A pipe crawler's electronics sit in a bay that is opened for service and must be watertight when shut. This part closes it.

- Seat: a flat hull rim, 240 × 45 mm, corners 1 mm radius. Datum is the rim's centre, y aft.
- Seal: an O-ring in the rim, on a 223 × 30.2 mm centre line.
- Hull threads: ten M3, 6.5 mm deep, at y 0, ±58 and ±116. They stand at x ±18.5, but ±17.5 in the end rows.
- Hull dowels: two of 3 mm, at x ±18, y −95, standing 6 mm above the rim.
- Leads rise 2 mm above the rim within x ±12.5, y ±92, but stay 2 mm below it from y −65 to −30. A 20 × 30 × 3 mm drying sachet must also be housed.
- Nothing may stand proud on top.
- It may be lifted by one end.
- Sewage, IP68; 300 a year.

The seal needs a stiff, flat underside, so the lid is milled from 6061-T6 flat bar, underside first. It is 6 mm thick, which ends level with the dowels.

A pocket 26.4 × 192 mm and 2.5 mm deep gives the leads head room. The sachet is stuck into it lengthwise, centred at y −48, where the leads run low, and hangs 0.5 mm below the rim. The pocket stops short of the O-ring, which keeps a continuous flat face. All screw and dowel holes lie outside the ring, so they need no seals of their own.

M3 cap screws sink into 3 mm deep seats and end flush. The screws stand so near the edge that their seats break through the 3 mm top chamfer as scallops. Tumbling takes off the sharp edges that this leaves.

A full-depth dowel hole would jam when one end is lifted. Each hole therefore guides at 3.1 mm on a short land of about 1.25 mm at the top, and is relieved to 3.6 mm below.

The model, in CadQuery:

```python
"""Lid."""

import cadquery as cq

CLEAR = {2.5: 2.9, 3: 3.4, 4: 4.5, 5: 5.5}  # clearance holes
LEAD = 0.3  # lead-in chamfers and broken edges
LENGTH, WIDTH = 240, 45
RIM_Z = 64
TOP_Z = 70
CORNER_R = 1  # upright corners of hull and lid
BAY_W, BAY_R = 26.4, 5  # board bay
LID_T, LID_CHAMFER = TOP_Z - RIM_Z, 3
LID_SCREW_PITCH, LID_SCREW_X = 58, (17.5, 18.5, 18.5, 18.5, 17.5)  # row by row; the end rows stand further in
LID_SCREW_ROWS = len(LID_SCREW_X)
LID_SCREWS = [(s * x, (k - (LID_SCREW_ROWS - 1) / 2) * LID_SCREW_PITCH) for s in (-1, 1) for k, x in enumerate(LID_SCREW_X)]
SEAT_D, SEAT_DEPTH = 6.2, 3  # scalloped seats for ISO 4762 M3
DOWEL_D, DOWEL_X, DOWEL_Y = 3, 18, 95
DOWEL_PLAY = 0.1
DOWEL_LAND, DOWEL_RELIEF_D = 1.5, 3.6  # the lid guides on a short land, so it can be lifted by one end
DOWELS = [(s * DOWEL_X, -DOWEL_Y) for s in (-1, 1)]
LID_POCKET_L, LID_POCKET_DEPTH = 192, 2.5  # head room for the leads
BASE = (True, True, False)


def rounded_block(width, length, height, r):
    """A block with rounded upright corners that stands on the XY plane."""
    return cq.Workplane("XY").box(width, length, height, centered=BASE).edges("|Z").fillet(r)


def dowel_hole():
    """A dowel hole with its relief from below and a 90 degree countersink between them."""
    r, relief_r = (DOWEL_D + DOWEL_PLAY) / 2, DOWEL_RELIEF_D / 2
    land_z = LID_T - DOWEL_LAND
    return (
        cq.Workplane("XZ")
        .polyline([
            (0, 0),
            (relief_r, 0),
            (relief_r, land_z),
            (r, land_z + relief_r - r),
            (r, LID_T),
            (0, LID_T),
        ])
        .close()
        .revolve(360, (0, 0, 0), (0, 1, 0))
    )


lid = (
    cq.Workplane("XY")
    .box(WIDTH, LENGTH, LID_T, centered=BASE)
    .faces(">Z").edges().chamfer(LID_CHAMFER)
    .intersect(rounded_block(WIDTH, LENGTH, LID_T, CORNER_R))
    .faces("<Z").edges().chamfer(LEAD)
    .cut(rounded_block(BAY_W, LID_POCKET_L, LID_POCKET_DEPTH, BAY_R))
    .faces(">Z").workplane(origin=(0, 0, LID_T))
    .pushPoints(LID_SCREWS)
    .cboreHole(CLEAR[3], SEAT_D, SEAT_DEPTH)
)
for x, y in DOWELS:
    lid = lid.cut(dowel_hole().translate((x, y, 0)))

result = lid
```
